A pavement delivery robot needs the rear half of its outer body, which keeps rain off the electronics and slides on from behind. Measure from the robot's centre on the ground, x forward and z up. The shell stands on a flat plate at z 375, with M4 threads at x −112 and −134, y ±153, and headed studs at x −279, y ±104, whose 8 mm necks are free from 1.6 to 4.9 mm above the plate. Side panels meet it at x −98, but reach back to x −168 between z 441 and 533. A lid, level with its top at z 643, ends at x −176; down each side its edge runs forward to x −171 at z 639 and x −156 at z 594, then level. Foam strips 2 mm thick seal the 1.5 mm seams to lid and panels. A mast, 123 mm round from z 558 up and slimmer below, rises at x −306, and 13 mm drain hoses pass down at x −140, y ±190; both are fitted after the shell. The shell carries a 22 mm stop button at y 120, about 600 high, which people will strike, a 22 mm key lock at y −90, z 500, and a 15 x 66 mm light in each rear corner. Stay within 400 mm behind the centre and 260 mm either side. Sixty are needed a year.

This is a large, deep shell with many openings, so I mould it in PC-ABS with 3 mm walls and paint it. It draws along x: toward the rear the sides run in 1 in 60, the deck falls 1 in 100 and the foot rises 1 in 100. Round holes through the foot lie across that pull and need slides.

Two forks in the foot slip under the studs' heads as the shell goes on. They widen from 8.6 mm to about 10 mm at the mouth, so they find the necks and also draw from the mould. Four M4 screws then hold the front of the foot. Because the foot rises from the plate, 10 mm pads fill the gap at each screw. They stand up to 0.4 mm proud and would catch in the pull, so the slides for the screws' holes form them too, and with them the foot's underside from the rear pads to its front edge, where steel drawn rearward would still meet the pads.

The mast's opening is 125 mm at its sill, which leaves 1 mm all round for sealant. The wall thickens to 4 mm under the stop button and the lock, round 22.5 mm holes. Edges stand back 0.75 mm from each seam's middle.

CAD program (build123d, mm):

```python
"""Rear shell."""

import functools
import math
from build123d import *

HALF_L, HALF_W, CORNER_R, WALL, SEAM = 369, 250, 70, 3, 1.5
MAST_GAP = 1
FLOOR_Z = 375
DECK_Z = 643
LOW_CREASE = 417
HIGH_CREASE = 554
FULL = (HALF_L, HALF_W, CORNER_R)
BODY_TIERS = [(FLOOR_Z, 346, 227, 50), (LOW_CREASE, *FULL), (HIGH_CREASE, *FULL), (DECK_Z, 276, 188, 50)]
FLOOR_OPENING = (268, 142, 30)
DRAFT, FALL, DECK_FLAT = 1 / 60, 1 / 100, 140  # slopes of the sides and of level faces toward the ends
PANEL_X = 98
RECESS, RECESS_Z = (336, 92, 26), 487
MARKER_Z = 486
MARKER_OPENING = (15.6, 66.6, 3)
SHELL_SCREWS = [(x, side * 153) for x in (112, 134) for side in (1, -1)]
SHELL_STUDS = [(279, side * 104) for side in (1, -1)]
NOTCH = [(-183, 649), (-171, 639), (-156, 594), (126, 594), (152, 649)]  # its rear edge leans back, so that the lid lifts off the gasket
DRAINS = [(140, -190), (140, 190)]
DRAIN_HOSE = (10, 13, 185)
STOP_Y = 120
STOP_Z = 602
KEY_Y = -90
KEY_Z = 500
SEAT_T = 4
PANEL_HOLE = 22.5
MAST_X = -306
MAST_D = 123
MAST_HOLE = [(MAST_D + 2 * MAST_GAP, HIGH_CREASE + 3), (MAST_D + 2 * MAST_GAP + 1.8, DECK_Z + 1)]
CLEAR = {2: 2.4, 2.5: 2.9, 3: 3.4, 4: 4.5, 5: 5.5, 6: 6.6, 8: 9}
X, Y, Z = Vector(1, 0, 0), Vector(0, 1, 0), Vector(0, 0, 1)
ON_BASE = (Align.CENTER, Align.CENTER, Align.MIN)
CUT, KEEP = Mode.SUBTRACT, Mode.INTERSECT
SIDES = (1, -1)


def level(z):
    return Plane.XY.offset(z)


def side_view(y):
    """Sketch plane with x to the right and z up; it extrudes toward -y."""
    return Plane.XZ.offset(-y)


def upright_plane(origin, normal):
    """Sketch plane on a wall, with its y up."""
    return Plane(origin, x_dir=Z.cross(Vector(normal)), z_dir=normal)


def polar(r, angle, z=0):
    return Vector(r * math.cos(math.radians(angle)), r * math.sin(math.radians(angle)), z)


def both_ends(points):
    return [(way * x, way * y) for way in SIDES for x, y in points]


def block(xs, ys, zs, mode=Mode.ADD):
    with Locations((sum(xs) / 2, sum(ys) / 2, sum(zs) / 2)):
        Box(abs(xs[1] - xs[0]), abs(ys[1] - ys[0]), abs(zs[1] - zs[0]), mode=mode)


def bosses(d, starts, way, length, mode=Mode.ADD):
    with Locations(*[Plane(start, z_dir=way) for start in starts]):
        Cylinder(d / 2, length, align=ON_BASE, mode=mode)


def holes(d, starts, way, depth):
    bosses(d, starts, way, depth, CUT)


def turned(profile, plane=Plane.XY, mode=Mode.ADD, rounds=None):
    """Revolves (diameter, z) points about the plane's z; rounds gives radii by point number."""
    with BuildSketch(Plane(plane.origin, x_dir=plane.x_dir, z_dir=-plane.y_dir)) as section:
        add(outline([(d / 2, z) for d, z in profile], rounds))
    revolve(section.sketch, Axis(plane.origin, plane.z_dir), mode=mode)


def outline(points, rounds=None):
    """A polygon; rounds is one radius for all corners, or radii by point number."""
    anticlockwise = sum(a[0] * b[1] - a[1] * b[0] for a, b in zip(points, points[1:] + points[:1])) > 0
    radii = rounds if isinstance(rounds, dict) else dict.fromkeys(range(len(points)) if rounds else (), rounds)
    with BuildSketch() as sketch:
        Polygon(*(points if anticlockwise else points[::-1]), align=None)
        for k, radius in radii.items():
            fillet(sketch.vertices().sort_by_distance((*points[k], 0))[0], radius)
    return sketch.sketch


def oblong(width, height, radius=None, centre=(0, 0)):
    """A rounded rectangle; without a radius its ends are half round."""
    with BuildSketch() as sketch:
        with Locations(centre):
            if radius:
                RectangleRounded(width, height, radius)
            else:
                SlotOverall(max(width, height), min(width, height), rotation=90 * (height > width))
    return sketch.sketch


def lever(a, ra, b, rb):
    """The outline round two circles."""
    a, b = Vector(a), Vector(b)
    heading = math.degrees(math.atan2((b - a).Y, (b - a).X))
    spread = math.degrees(math.acos((ra - rb) / (b - a).length))
    with BuildSketch() as sketch:
        with BuildLine():
            near = ThreePointArc(*[a + polar(ra, heading + turn) for turn in (spread, 180, -spread)])
            far = ThreePointArc(*[b + polar(rb, heading + turn) for turn in (-spread, 0, spread)])
            Line(near @ 1, far @ 0)
            Line(far @ 1, near @ 0)
        make_face()
    return sketch.sketch


def pad(sketch, plane, amount, mode=Mode.ADD):
    extrude(plane * sketch, amount=amount, dir=plane.z_dir, mode=mode)


def taper(first, first_plane, second, second_plane, mode=Mode.ADD):
    loft([(first_plane * first).face(), (second_plane * second).face()], ruled=True, mode=mode)


def drafted(half_l, half_w, r):
    """Plan of a shell: beyond the middle panel its sides run in a little."""
    y = half_w - (half_l - PANEL_X) * DRAFT
    return outline(both_ends([(PANEL_X, -half_w), (half_l, -y), (half_l, y), (PANEL_X, half_w)]), dict.fromkeys((1, 2, 5, 6), r))


def pitched(z, start, way):
    """Drafts a top face (way 1) or an underside (way -1) from start toward both ends."""
    for end in SIDES:
        pad(outline([(end * start, z), (end * 400, z - way * (400 - start) * FALL), (end * 400, z + way), (end * start, z + way)]), side_view(300), 600, CUT)


def tiers(rows, wall=0):
    """A faceted body through rounded rectangles; with a wall, the room inside it."""
    faces = []
    for k, (z, half_l, half_w, r) in enumerate(rows):
        inward = 1 if k < len(rows) / 2 else -1
        rise, inset = (wall, wall * 0.45) if k in (0, len(rows) - 1) else (wall * 0.45, wall)
        faces.append((level(z + inward * rise) * drafted(half_l - inset, half_w - inset, r - inset)).face())
    loft(faces, ruled=True)


def side_at(x):
    return HALF_W - (x - PANEL_X) * DRAFT


def marker_plane(end, side):
    out, x = Vector(end, side, 0).normalized(), HALF_L - CORNER_R
    return upright_plane(Vector(end * x, side * (side_at(x) - CORNER_R), MARKER_Z) + out * (CORNER_R - 0.4), out)


REAR_SLOPE = Vector(HALF_L - BODY_TIERS[-1][1], 0, DECK_Z - HIGH_CREASE) / (DECK_Z - HIGH_CREASE)
STOP_PLANE = upright_plane(Vector(-HALF_L, STOP_Y, HIGH_CREASE) + REAR_SLOPE * (STOP_Z - HIGH_CREASE), REAR_SLOPE.cross(Y))
KEY_PLANE = upright_plane((-HALF_L, KEY_Y, KEY_Z), -X)


@functools.cache
def body_form(wall=0):
    """The cargo body, chamfered above and below, with a fuller cheek in the middle of each side."""
    with BuildPart() as form:
        tiers(BODY_TIERS, wall)
        taper(drafted(160 - wall, 242 - wall, 2), level(FLOOR_Z + wall), drafted(187 - wall, HALF_W - wall - 0.2, 2), level(LOW_CREASE + 0.5 + wall))
        pitched(DECK_Z - wall, DECK_FLAT, 1)
        pitched(FLOOR_Z + wall, PANEL_X, -1)
    return form.part


@functools.cache
def body_skin():
    with BuildPart() as skin:
        add(body_form())
        add(body_form(WALL), mode=CUT)
        pad(drafted(*FLOOR_OPENING), level(FLOOR_Z - 1), 10, CUT)
    return skin.part


def notch(grow):
    """Side outline of the lid's opening."""
    corners = [Vector(corner) for corner in NOTCH]
    normals = [(b - a).normalized().cross(Z) for a, b in zip(corners, corners[1:])]
    shifts = [normals[0], *[(a + b) / (1 + a.dot(b)) for a, b in zip(normals, normals[1:])], normals[-1]]
    return outline([tuple(corner + shift * grow)[:2] for corner, shift in zip(corners, shifts)], {2: 8 + grow, 3: 8 + grow})


def side_cross(grow):
    """Side outline of the middle panel."""
    x, end, z = PANEL_X + grow, RECESS[0] / 2 + grow, RECESS[1] / 2 + grow
    half = [(x, -200), (x, -z - 0.4), (end, 0.4 - z), (end, z - 0.4), (x, z + 0.4), (x, 200)]
    return outline([(way * a, RECESS_Z + way * b) for way in SIDES for a, b in half], dict.fromkeys((2, 3, 8, 9), RECESS[2] + grow))


def fork_slot(end, x, y):
    return lever((end * x, y), 4.3, (end * (x - 16), y), 5.5)


def body_end(end):
    add(body_skin())
    block((0, end * 400), (-300, 300), (300, 700), KEEP)
    pad(side_cross(SEAM / 2), side_view(300), 600, CUT)
    pad(notch(SEAM / 2), side_view(300), 600, CUT)
    for side in SIDES:
        pad(oblong(*MARKER_OPENING), marker_plane(end, side).offset(-5), 7, CUT)
    feet = [(end * x, y, FLOOR_Z) for x, y in SHELL_SCREWS]
    bosses(10, feet, Z, 2.5)
    holes(CLEAR[4], feet, Z, 2 * WALL)
    holes(DRAIN_HOSE[1], [(end * x, y, FLOOR_Z) for x, y in DRAINS], Z, 2 * WALL)
    for stud in SHELL_STUDS:  # forks that slide onto the studs
        pad(fork_slot(end, *stud), level(FLOOR_Z), 2 * WALL, CUT)


(_, low), (_, high) = MAST_HOLE
with BuildPart() as shell:
    body_end(-1)
    turned([(0, low), *MAST_HOLE, (0, high)], Plane((MAST_X, 0, 0)), CUT)
    for plane in (STOP_PLANE, KEY_PLANE):  # IEC 60947-5-1 size 22
        turned([(0, -SEAT_T), (36, -SEAT_T), (44, -2.5), (0, -2.5)], plane)
        holes(PANEL_HOLE, [plane.offset(-SEAT_T).origin], plane.z_dir, SEAT_T + 1)

result = shell.part
```
